Base of a school microscope; it carries the arm and houses lamp and mains supply. Sizes in mm from the lamp axis at table level: x to the user, y right, z up.
- Arm: foot 41 wide, x −127 to −78, at z 70; M4 screws from inside at x −118 and −100, y ±11.
- Lens housing: M36 × 1.5 on the axis, z 63 to 70.
- Tray floor at z 7: M3 screws at (−112, ±62), (48, ±49).
- Hand rests: 2.9 tapping screws from inside at (−100, ±53), (−15, ±52).
- Rear inlet: body 47.1 × 27.1, centre z 39.5; M3 screws 20 above and below.
- Right wall: dimmer bezel 40.7 × 19.6, x −77, from z 13.
- Lifted by the head: 50 N hangs 79 in front of the arm screws' middle.
- Vent 20 W rearward, finger-safe; earthed; ethanol wipes.
- Within 240 × 180; 2,000 a year.

An earthed shell with this many seats, at 2,000 a year, suits die-cast A380. Walls and bosses come from the die; seats and holes are machined.

The 3 mm walls are open below and have 1.5° draft, so the die halves part vertically. The bezel's notch starts at the rim and draws with them. The inlet opening and the vents all run rearward, so one slide forms both.

A ridge about 47 mm wide at the top takes the 41 mm arm foot and runs on to the lens thread, which has at least 3.5 mm of metal round it. Lifting by the head gives 50 × 79 = 3,950 N mm. Over the 18 mm between screw rows that is 220 N, or 110 N a screw. The 50 N itself adds 12.5 N to each of the four, so a front screw holds about 122 N.

Four bosses reach 6 mm below the rim to the tray's floor, so its screws clamp against solid metal. Eight slots, 2 mm wide and 15 mm high, let warm air out but no finger in. A separate M4 boss takes the earth tag.

The part in CadQuery (millimetres):

```python
"""Base."""

import math
import cadquery as cq

X = cq.Vector(1, 0, 0)
Y = cq.Vector(0, 1, 0)
Z = cq.Vector(0, 0, 1)
SIDES = (-1, 1)
STOCK = 0.4
PITCH = {2: 0.4, 2.5: 0.45, 3: 0.5, 4: 0.7, 5: 0.8}


def tan(degrees):
    return math.tan(math.radians(degrees))


def bore(point, along, d, depth, tap=0, tap_depth=0):
    """A drill with a pointed end; along lies in the XZ plane."""
    mouth = [(tap / 2, -0.5), (tap / 2, tap_depth), (d / 2, tap_depth)] if tap else [(d / 2, -0.5)]
    return (
        cq.Workplane(cq.Plane(origin=point, xDir=along.cross(Y), normal=Y))
        .polyline([(0, -0.5), *mouth, (d / 2, depth), (0, depth + 0.3 * d)])
        .close()
        .revolve(360, (0, 0, 0), (0, 1, 0))
    )


def tapped(point, along, m, depth):
    return bore(point, along, round(m - PITCH[m], 2), depth + 3 * PITCH[m], m, depth)


def clear(point, along, m, depth):
    return bore(point, along, m + 0.4, depth)


FOOT_H, RIM_Z, BASE_TOP = 6, 13, 70
BASE_REAR, BASE_FRONT, BASE_W, BASE_NOSE_W, BASE_BEND_X = -130, 66, 153, 114, -55
BASE_WALL = 3
BASE_DRAFT = 1.5
CREST = [(-135, 63.5), (-30, 51), (75, 18)]  # top line of the hand rests
DECK = [(-135, 50), (-30, 35.5), (50, 15)]  # the line on which they sit
TONGUE_W, TONGUE_FRONT, TONGUE_RISE = 70, 70, 2.5
SHOULDER_POSTS = [(-100, 53, 42), (-15, 52, 27)]  # x, y, screw seat
FEET = [(x, s * y) for x, y in ((-112, 62), (48, 49)) for s in SIDES]
EARTH = (-116, -42, 36)
INLET = cq.Plane(
    origin=(BASE_REAR + 26.5 * tan(BASE_DRAFT), 0, RIM_Z + 26.5),
    xDir=Z + X * tan(BASE_DRAFT),
    normal=Z * tan(BASE_DRAFT) - X,
)
WHEEL_X, NOTCH_W, NOTCH_H = -77, 42, 20
COLLECTOR_THREAD, COLLECTOR_Z = 36, 63
ARM_BOLTS = [(x, s * 11) for x in (-118, -100) for s in SIDES]
SHEET = 1
VENT_W = 2
OUTLETS = [s * y for y in range(42, 58, 5) for s in SIDES]
OUTLET_Z = (28, 43)
BASE_HOLES = [
    *[tapped((x, y, FOOT_H + SHEET), Z, 3, 8) for x, y in FEET],
    *[clear((x, s * y, z), Z, 3, 8) for x, y, z in SHOULDER_POSTS for s in SIDES],
    *[clear((x, y, BASE_TOP), Z * -1, 4, 6) for x, y in ARM_BOLTS],
    *[tapped(INLET.toWorldCoords((20 * s, 0, 0)), INLET.zDir * -1, 3, 4) for s in SIDES],
    tapped(EARTH, Z, 4, 6),
]


def post(x, y, d, tip, root, draft=1):
    """A round boss or core pin, d across at its tip."""
    wide = d + 2 * abs(root - tip) * tan(draft)
    low, high = (d, wide) if tip < root else (wide, d)
    return cq.Workplane(
        obj=cq.Solid.makeCone(low / 2, high / 2, abs(root - tip), cq.Vector(x, y, min(tip, root)))
    )


def base_outline(inset=0):
    # the sides run straight to the bend, then in a tangent arc to the nose
    run, drop = BASE_FRONT - BASE_BEND_X, (BASE_W - BASE_NOSE_W) / 2
    radius = (run**2 + drop**2) / (2 * drop)
    half = math.atan2(drop, run)
    mid_x = BASE_BEND_X + radius * math.sin(half)
    mid_y = BASE_W / 2 - radius * (1 - math.cos(half))
    outline = (
        cq.Workplane("XY")
        .moveTo(BASE_REAR, -BASE_W / 2)
        .lineTo(BASE_BEND_X, -BASE_W / 2)
        .threePointArc((mid_x, -mid_y), (BASE_FRONT, -BASE_NOSE_W / 2))
        .lineTo(BASE_FRONT, BASE_NOSE_W / 2)
        .threePointArc((mid_x, mid_y), (BASE_BEND_X, BASE_W / 2))
        .lineTo(BASE_REAR, BASE_W / 2)
        .close()
        .val()
    )
    outline = outline.fillet2D(11, [v for v in outline.Vertices() if abs(v.X - BASE_BEND_X) > 1])
    return outline.offset2D(-inset, "arc")[0]


def below(line, lift=0):
    """All that lies under a side line of the base."""
    start, middle, end = [(x, z + lift) for x, z in line]
    return (
        cq.Workplane("XZ")
        .moveTo(*start)
        .threePointArc(middle, end)
        .lineTo(140, end[1])
        .lineTo(140, -60)
        .lineTo(-200, -60)
        .lineTo(-200, start[1])
        .close()
        .extrude(140, both=True)
    )


def wings(inset, line, lift=0):
    return (
        cq.Workplane(obj=base_outline(inset - 10 * tan(BASE_DRAFT)))
        .toPending()
        .extrude(BASE_TOP, taper=BASE_DRAFT)
        .translate((0, 0, RIM_Z - 10))
        .intersect(below(line, lift))
    )


def spine(inset):
    """The middle of the base: a low tongue, and on it the ridge that carries arm and collector."""
    grow = 10 * tan(BASE_DRAFT) - inset
    body = (
        cq.Workplane("XY", origin=((BASE_REAR + TONGUE_FRONT) / 2, 0, RIM_Z - 10))
        .rect(TONGUE_FRONT - BASE_REAR + 2 * grow, TONGUE_W + 2 * grow)
        .extrude(BASE_TOP - RIM_Z + 10, taper=BASE_DRAFT)
        .intersect(below(CREST, TONGUE_RISE - inset))
    )
    body = body.edges("|Y").edges("not <Z").edges(">X").fillet(8 - inset)
    if not inset:
        body = (
            body.edges()
            .filter(
                lambda e: abs(e.Center().y) > 1
                and e.Center().x > BASE_REAR + 10
                and e.Center().z > RIM_Z - 9
            )
            .fillet(1.5)
        )
    sections = []
    for z, rear, nose, r in (
        (24, BASE_REAR + 1.5, 17, 32),
        (BASE_TOP + STOCK - 1.3 * inset, BASE_REAR + 2.5, 0, 23.5),
    ):
        sections.append(
            cq.Workplane("XY", origin=(0, 0, z))
            .moveTo(nose, inset - r)
            .threePointArc((nose + r - inset, 0), (nose, r - inset))
            .lineTo(rear + inset, r - inset)
            .lineTo(rear + inset, inset - r)
            .close()
            .val()
        )
    return body.union(cq.Workplane(obj=cq.Solid.makeLoft(sections, True)))


def base_openings():
    notch = (
        cq.Workplane("XY", origin=(WHEEL_X, BASE_W / 2, RIM_Z - 1))
        .rect(NOTCH_W, 16)
        .extrude(NOTCH_H + 1, taper=BASE_DRAFT)
    )
    return [notch, post(0, 0, COLLECTOR_THREAD - 3, BASE_TOP + 1, COLLECTOR_Z - 1, 3)]


def rear_openings():  # for the inlet and for air
    inlet = (
        cq.Workplane(cq.Plane(origin=INLET.origin - X * 20, xDir=Z, normal=X))
        .rect(29.8, 49.8)
        .extrude(24, taper=3)
    )
    slots = [
        cq.Workplane(cq.Plane(origin=(BASE_REAR - 20, y, sum(OUTLET_Z) / 2), xDir=Z, normal=X))
        .rect(OUTLET_Z[1] - OUTLET_Z[0] + 1, VENT_W + 0.7)
        .extrude(25, taper=1)
        for y in OUTLETS
    ]
    return [inlet, *slots]


def base_casting():
    base = (
        wings(0, DECK)
        .union(spine(0))
        .cut(wings(BASE_WALL, DECK, -BASE_WALL))
        .cut(spine(BASE_WALL))
        .intersect(cq.Workplane("XY", origin=(0, 0, RIM_Z)).rect(400, 400).extrude(100))
    )
    pads = [(x, y, FOOT_H + SHEET) for x, y in FEET]
    pads += [(x, s * y, z) for x, y, z in SHOULDER_POSTS for s in SIDES]
    room = below(DECK, -1)
    for x, y, z, d in [(*pad, 6.4) for pad in pads] + [(*EARTH, 8.4)]:
        base = base.union(post(x, y, d, z, BASE_TOP).intersect(room))
    base = base.union(post(0, 0, COLLECTOR_THREAD + 7, COLLECTOR_Z, BASE_TOP - 2))
    for opening in base_openings() + rear_openings():
        base = base.cut(opening)
    return base


base = (
    base_casting()
    .cut(cq.Workplane("XY", origin=(0, 0, BASE_TOP)).rect(400, 400).extrude(20))
    .cut(
        cq.Workplane("XY", origin=(0, 0, COLLECTOR_Z))
        .circle(COLLECTOR_THREAD / 2)
        .extrude(BASE_TOP - COLLECTOR_Z)
    )
)
for hole in BASE_HOLES:
    base = base.cut(hole)

result = base
```
